We need a cover for the small gear room in a robot's wrist. The room opens in a flat face as a 54 mm bore, and a bevel gear in it stands 0.45 mm proud of that face, near the middle. The wrist is 76 mm wide there, with its edges rounded by 4 mm, and the face may be tapped outside the bore.

Right in front of the cover passes the torch lead. Its nearest side is 13 mm from the face, and it moves and rubs as the wrist turns, so nothing should catch it. The cover holds in grease and keeps out dust and water jets. It carries no load, but comes off when the gears are set. The wrist is painted aluminium, and its weight counts against the robot's payload. Make it for 300 wrists a year.

The gear stands out of its room, so a flat lid would touch it. The cap is therefore hollowed inside, 48 mm wide and 2 mm deep, which leaves 1.5 mm over the teeth and a 3 mm floor.

It is turned from 6061 bar, light and of the same family as the wrist, and painted with the same colour. A rim of 53.94 mm enters the bore by 2 mm and centres it. The flange is 70 mm across, and sealant goes under it, because the 2 mm of face between bore and screw holes is too narrow for a gasket.

The whole cap stands 5 mm high, so the torch lead keeps 8 mm of air. Four M3 on a 62 mm circle hold it. Their heads are sunk 3 mm and lie flush, with nothing for the lead's sleeve to catch on. That leaves only 2 mm clamped under each head; such short screws stretch too little to stay tight, and go in with thread lock.

The part in CadQuery (millimetres):

```python
"""Wrist cap."""

import cadquery as cq

CLEAR = {3: 3.4, 4: 4.5, 5: 5.5, 6: 6.6, 8: 9, 10: 11, 12: 13.5, 16: 17.5}  # ISO 273 medium
SINK = {3: 6, 4: 8, 5: 10, 6: 11, 8: 14, 10: 18, 12: 20, 16: 30}
PLAY = 0.06
LEAD = 0.5  # lead-in of bores and pilots

BEVEL_ROOM = 54
CAP_D = 70
CAP_T = 5
CAP_BOLT_CIRCLE = 62
CAP_BOLT_M = 3
CAP_BOLT_GRIP = 2
PILOT_H = 2
RECESS_TOP = 2

flange = cq.Workplane("XY").circle(CAP_D / 2).extrude(CAP_T).faces("|Z").edges().chamfer(LEAD)
pilot = cq.Workplane("XY").circle((BEVEL_ROOM - PLAY) / 2).extrude(-PILOT_H)
recess = cq.Workplane("XY", origin=(0, 0, -PILOT_H)).circle((BEVEL_ROOM - 6) / 2).extrude(PILOT_H + RECESS_TOP)

piece = flange.union(pilot).cut(recess).faces("<Z").edges().chamfer(LEAD)

result = (
    piece.faces(">Z")
    .workplane(origin=(0, 0, CAP_T))
    .polarArray(CAP_BOLT_CIRCLE / 2, 45, 360, 4)
    .cboreHole(CLEAR[CAP_BOLT_M], SINK[CAP_BOLT_M], CAP_T - CAP_BOLT_GRIP)
)
```
